- A vacuum pump ships evacuated, behind a blank flange. This part is the passage through which it is pumped out and baked, and afterwards the permanent closure of that passage, with no valve.
- Heights are from the blank's outer face.
- Blank: stainless, with a round socket 19.1 mm across and 8 mm deep, and a 16 mm bore behind it. Bolt heads on a 130.3 mm circle rise 10 mm above the face.
- Pumping station: needs 100 mm of round tube beyond the point of closure, which may be discarded.
- A soft protective cap with an 18.4 mm mouth is stretched on afterwards. It grips from 24 mm up, its top is at 51 mm, and it must not slip off.
- 1 bar outside, ultra-high vacuum inside; up to 450 °C while pumping.
- 500 pumps a year, one each.

A tube that hydraulic jaws can squeeze until its walls weld together cold does both jobs. Oxygen-free copper does this when soft and clean, and the furnace braze into the blank leaves it soft. It also grows about as much as stainless, so the bake hardly strains the braze.

The piece is sawn from 19 x 1.5 mm tube, about 157 mm long: 8 mm for the socket, 100 mm for the pumping station, and the rest to stand above the blank, 49 mm high once pinched. Its 16 mm bore passes about 3 L/s of air (12.1 x 1.6³ / 15.7, in cm), enough for a pump that is evacuated once.

The first 27 mm stay round, which keeps the bending away from the braze and gives the cap a place to grip. From there the tube flattens to 28 x 3 mm at 46 mm, well above the bolt heads. The width follows from the tube, half its mean circumference being π x 17.5 / 2 = 27.5 mm. This flare also keeps the cap from slipping off.

The part in FreeCAD (millimetres):

```python
"""Pinch tube."""

import FreeCAD as App
import Part
from FreeCAD import Vector

TUBE_D, TUBE_WALL, TUBE_SEAT = 19, 1.5, 8
PINCH_FROM = 27
PINCH_TO = 46
TUBE_H = 49
PINCH_W = 28


def pinched(wall):
    """The outside of the pinched tube, or with a wall the room inside it."""
    round_end = Part.Wire(Part.makeCircle(TUBE_D / 2 - wall, Vector(0, 0, PINCH_FROM)))
    flat_end = Part.Wire(
        Part.Ellipse(
            Vector(0, 0, PINCH_TO), PINCH_W / 2 - wall, max(TUBE_WALL - wall, 0.2)
        ).toShape()
    )
    form = Part.makeLoft([round_end, flat_end], True)
    form = form.fuse(Part.Face(round_end).extrude(Vector(0, 0, -TUBE_SEAT - PINCH_FROM)))
    if not wall:
        form = form.fuse(Part.Face(flat_end).extrude(Vector(0, 0, TUBE_H - PINCH_TO)))
    return form.removeSplitter()


# the cold weld's sharp edge is drawn blunt
tube = pinched(0).cut(pinched(TUBE_WALL))

result = tube
Part.show(result)
```
